We need the bottom plate for the welded frame of a mobile robot that carries 1,000 kg racks. It ties the frame's parts together and carries a 15 kg battery. The rack's weight goes into a separate lift bed.

Datum: robot centre, x rearward, plate top at z = 0.

- **Lift bed:** let in flush. It is H-shaped, 564 x 338 mm, with corners of radius 6. Its end notches span y ±76, beyond x = -150 and x = 200.
- **Webs:** 6 mm thick at y = ±155 to ±161, with 40 mm tabs at x = ±440.
- **Rim:** 6 mm thick, inside a body skin of radius 525.
- **Side covers:** inner faces at y = ±412; they stand on the plate's margins and are released from below.
- **Drive wheels:** 200 mm across, y = ±320 to ±370, axles at x = 0, z = 68. They move 14 mm up and down and come off sideways.
- **Casters:** each sweeps a 147 mm circle at (±360, ±243); the rear ones also shift 3 mm fore and aft.
- **Parts screwed on from above:** battery pan, M5 at x = -443 and -353, y = ±133; scanner hood, M4 at (-488, ±50); contactor, M4 at (-150, -214) and (-150, -276); two brake resistors, M4 at x = 301 and 451, y = ±112; four pillars, M6 at (±160, ±328).
- **Outriggers and spring rods:** the outriggers, welded on top to carry the drive arms' pivots, have M8 taps that need 10 mm run-out holes at x = 194 and 254, y = ±269.4 and ±345.6. The M10 ends of the spring rods need 12 mm holes at (-80, ±268).

The floor is 32 mm below the datum; keep 20 mm clear. Indoor use, 1,000 a year.

Openings take over a third of the plate, so I cut it flat by laser from 6 mm S355, which welds readily to the webs and bed. Its underside is 26 mm above the floor.

The outline is a circle of radius 519, which leaves 6 mm for the rim inside the skin, cut by flats at y = ±410. The wheel bays are 184 mm long and open to the side. A lowered tyre is 168 mm long at the plate's top, so it has 8 mm at each end and slides straight out. The caster wells are 154 mm across, which leaves 3.5 mm round the swept circle, enough for the rear casters' 3 mm.

The bed's opening and the tab slots have 0.2 mm of play all round, so the parts locate each other before welding. A 100 x 218 mm window under the battery saves 1 kg. Cover screws pass up through 5.5 mm holes, 11 mm in from the flats. Edges that hands meet are broken by 0.5 mm.

The model, in CadQuery:

```python
"""Base plate. Its underside is at z = 0 here, so the brief's datum, the plate's top, is at z = 6."""

import math

import cadquery as cq


def corners(dx, dy, x=0, y=0):
    return [(x + a * dx / 2, y + b * dy / 2) for a in (1, -1) for b in (1, -1)]


SIDES = (1, -1)  # right, left
PLATE = 6
THICK = 15
FIT = 0.2
EDGE_BREAK = 0.5  # on cut edges that a hand meets
BASE_R = 519
BASE_Y = 410
WEB_Y = 155
BASE_TAB_X = 440
TAB = 40
BED_X = 282
BED_Y = 169
BED_WAIST = (-150, 200)
BED_FORK_Y = 76
CASTER_X = 360
CASTER_Y = 243
CASTER_WELL = 154
SIDE_PILLAR = (160, 328)
WHEEL_WAY = 184
ARM_Y = 300
ARM_PIVOT = (224, 84)
ARM_MID = ARM_Y + THICK / 2
BOSS_L = 50
SEAT_L = 24
SEAT_HOLES = [(30, 0), (-30, 0)]
SHIM = 1
SEAT_YS = [ARM_MID - s * (SHIM + (BOSS_L + FIT + SEAT_L) / 2) for s in SIDES]
SPRING_AT = (-80, 268)
ROD_D = 12
BATTERY, BATTERY_X = (130, 248, 194), -398  # its size along x, y and z, and its middle in x
PAN_HOLES = corners(90, 266)
FRAME_SCREW_Y = 399
FRAME_HOLES = [(x, FRAME_SCREW_Y) for x in (-220, -105, 105, 220)]
RETURN_X = 277
RETURN_HOLES = [(x, FRAME_SCREW_Y) for x in (-18, 18)]
SCANNER_X = -470
HOOD_FEET = [(-18, 50), (-18, -50)]
CONTACTOR_AT, CONTACTOR_HOLES = (-150, -245), [(31, 0), (-31, 0)]
RESISTORS = [(376, s * 112) for s in SIDES]
RESISTOR_HOLES = [(75, 0), (-75, 0)]


def around(places, pattern):
    return [(x + u, y + v) for x, y in places for u, v in pattern]


def both_sides(x, y):
    return [(x, y), (x, -y)]


BASE_TAPS = {
    4: around([CONTACTOR_AT], [p[::-1] for p in CONTACTOR_HOLES]) + around(RESISTORS, RESISTOR_HOLES) + around([(SCANNER_X, 0)], HOOD_FEET),
    5: around([(BATTERY_X, 0)], PAN_HOLES),
    6: corners(2 * SIDE_PILLAR[0], 2 * SIDE_PILLAR[1]),
}
COVER_HOLES = [p for hole in FRAME_HOLES + around([(RETURN_X, 0), (-RETURN_X, 0)], RETURN_HOLES) for p in both_sides(*hole)]
OUTRIGGER_TAPS = around([(0, y) for y in SEAT_YS], SEAT_HOLES)


def bed_outline():
    """The lift bed's outline, an H."""
    front, rear = BED_WAIST
    half = [(rear, BED_FORK_Y), (BED_X, BED_FORK_Y), (BED_X, BED_Y), (-BED_X, BED_Y), (-BED_X, BED_FORK_Y), (front, BED_FORK_Y)]
    points = half + [(x, -y) for x, y in half[::-1]]
    wire = cq.Wire.makePolygon([cq.Vector(x, y, 0) for x, y in points], close=True)
    return wire.fillet2D(PLATE, wire.Vertices())


def base_blank():
    x = math.sqrt(BASE_R**2 - BASE_Y**2)
    wheel_ways = (
        cq.Workplane("XY")
        .pushPoints(both_sides(0, BASE_Y))  # open to the side, so that a wheel slides off its shaft
        .box(WHEEL_WAY, 2 * (BASE_Y - ARM_Y + 3), 3 * PLATE)
        .edges("|Z")
        .fillet(8)
    )
    battery_well = (
        cq.Workplane("XY", origin=(BATTERY_X, 0, 0))
        .box(BATTERY[0] - 30, BATTERY[1] - 30, 3 * PLATE)
        .edges("|Z")
        .fillet(20)
    )
    return (
        cq.Workplane("XY")
        .moveTo(x, -BASE_Y)
        .threePointArc((BASE_R, 0), (x, BASE_Y))
        .lineTo(-x, BASE_Y)
        .threePointArc((-BASE_R, 0), (-x, -BASE_Y))
        .close()
        .extrude(PLATE)
        .cut(wheel_ways)
        .cut(battery_well)
        .pushPoints(corners(2 * CASTER_X, 2 * CASTER_Y))
        .circle(CASTER_WELL / 2)
        .cutBlind(PLATE)
    )


bed = cq.Workplane("XY").newObject([bed_outline()]).toPending().offset2D(FIT).extrude(PLATE)

plate = (
    base_blank()
    .faces(">Z")
    .edges()
    .chamfer(EDGE_BREAK)
    .pushPoints(corners(2 * BASE_TAB_X, 2 * WEB_Y + PLATE))
    .rect(TAB + 2 * FIT, PLATE + 2 * FIT)
    .cutBlind(PLATE)
    .pushPoints([p for x, y in OUTRIGGER_TAPS for p in both_sides(ARM_PIVOT[0] + x, y)])  # run-out for the outriggers' taps
    .circle(10 / 2)
    .cutBlind(PLATE)
    .pushPoints(both_sides(*SPRING_AT))
    .circle(ROD_D / 2)
    .cutBlind(PLATE)
)
for size, at in BASE_TAPS.items():
    plate = plate.pushPoints(at).circle(size / 2).cutBlind(PLATE)

result = (
    plate.faces("<Z")
    .edges()
    .chamfer(EDGE_BREAK)
    .pushPoints(COVER_HOLES)
    .circle(5.5 / 2)
    .cutBlind(PLATE)
    .cut(bed)
)
```
